- This housing carries a small cross shaft in the aluminium fork of a robot's wrist, with a mitre gear inside and a belt pulley outside.
- Datum: the wrist's middle plane, distances measured outwards along the shaft.
- Fork: 43 mm bore, outer face at 56, four M3 threads on a 51 mm circle.
- Bearings: two, 8 × 16 × 5 mm, at 42 to 47 and 58 to 63.
- Seal: 12 × 20 × 4 mm at 37 to 41, pressed in from the gear side. It keeps the gear's grease from the dry belt.
- Gear hub ends at 34 in one drive and at 20 in the other; pulley, 32 mm across its flange, begins at 65.
- Load: 100 N of belt pull at 71. Speed: up to 5,000 rpm.
- The shaft, gear and bearings are fitted on the bench.
- 600 a year.

Both bearings must share one axis, so they sit in one turned piece that goes into the fork as a unit. 6061 expands with the aluminium fork and keeps its fit.

The body is 42.96 mm across and slides into the 43 mm bore. A 58 mm flange, 4 mm thick, stops on the fork's face and takes four M3 screws. A 24 mm nose runs on to 63 and ends flush with the outer bearing, 2 mm short of the pulley.

Each bearing enters from its own end and stops on a shoulder of a 12.5 mm bore. Their centres are 16 mm apart, so the belt alone loads the outer one with 100 × 26.5 / 16 = 166 N. The seats are 0.01 mm tight. Below the inner one, a 20 mm bore takes the seal.

It is turned from both ends, the second time in soft jaws bored in place to keep the seats in line.

CAD program (CadQuery, mm):

```python
"""Gear cartridge."""

import cadquery as cq

CLEAR = {3: 3.4, 4: 4.5, 5: 5.5, 6: 6.6, 8: 9, 10: 11, 12: 13.5, 16: 18}
LEAD_IN = 0.5
PLAY = 0.04
GRIP = 0.02  # a bearing ring is so much tight in its seat, the small ones half as much

IDLER_D = 32
BEARINGS = {"688": (8, 16, 5), "6201": (12, IDLER_D, 10), "6804": (20, 32, 7), "6810": (50, 65, 7)}  # all are sealed on both sides
SHAFT_SEAL = (12, 20, 4)

SHAFT_SEAT = BEARINGS["688"][1] - GRIP / 2
POCKET_Y = 56
CARTRIDGE_D, CARTRIDGE_FLANGE = 43, 58
CARTRIDGE_END, SHAFT_BEARINGS = 36, (42, 58)  # inner faces of each cross shaft's housing and of its two bearings, from the middle
NOSE_TOP, SEAL_BACK = SHAFT_BEARINGS[1] + 5, SHAFT_BEARINGS[0] - 1  # the seal lies between the gear and both bearings

near, far = SHAFT_BEARINGS

# body, flange with its screw holes, and nose
cartridge = (
    cq.Workplane("XY", origin=(0, 0, CARTRIDGE_END))
    .circle((CARTRIDGE_D - PLAY) / 2)
    .extrude(POCKET_Y - CARTRIDGE_END)
    .faces(">Z").workplane()
    .circle(CARTRIDGE_FLANGE / 2)
    .extrude(4)
    .faces(">Z").edges().chamfer(LEAD_IN)
    .faces(">Z").workplane()
    .polarArray(51 / 2, 45, 360, 4)
    .hole(CLEAR[3])
    .faces(">Z").workplane()
    .circle(24 / 2)
    .extrude(NOSE_TOP - POCKET_Y - 4)
)

# seats of the two bearings and the seal
cartridge = (
    cartridge
    .faces(">Z").workplane().hole(12.5)
    .faces(">Z").workplane().hole(SHAFT_SEAT, NOSE_TOP - far)
    .faces("<Z").workplane().hole(SHAFT_SEAT, near + 5 - CARTRIDGE_END)
    .faces("<Z").workplane().hole(SHAFT_SEAL[1], SEAL_BACK - CARTRIDGE_END)
)

# lead-ins at both ends and at the bearing behind the seal
result = (
    cartridge
    .faces("<Z or >Z").edges().chamfer(LEAD_IN)
    .edges("%CIRCLE")
    .filter(lambda e: abs(e.Center().z - SEAL_BACK) < 0.01 and e.radius() < SHAFT_SEAL[1] / 2 - 1)
    .chamfer(LEAD_IN)
)
```
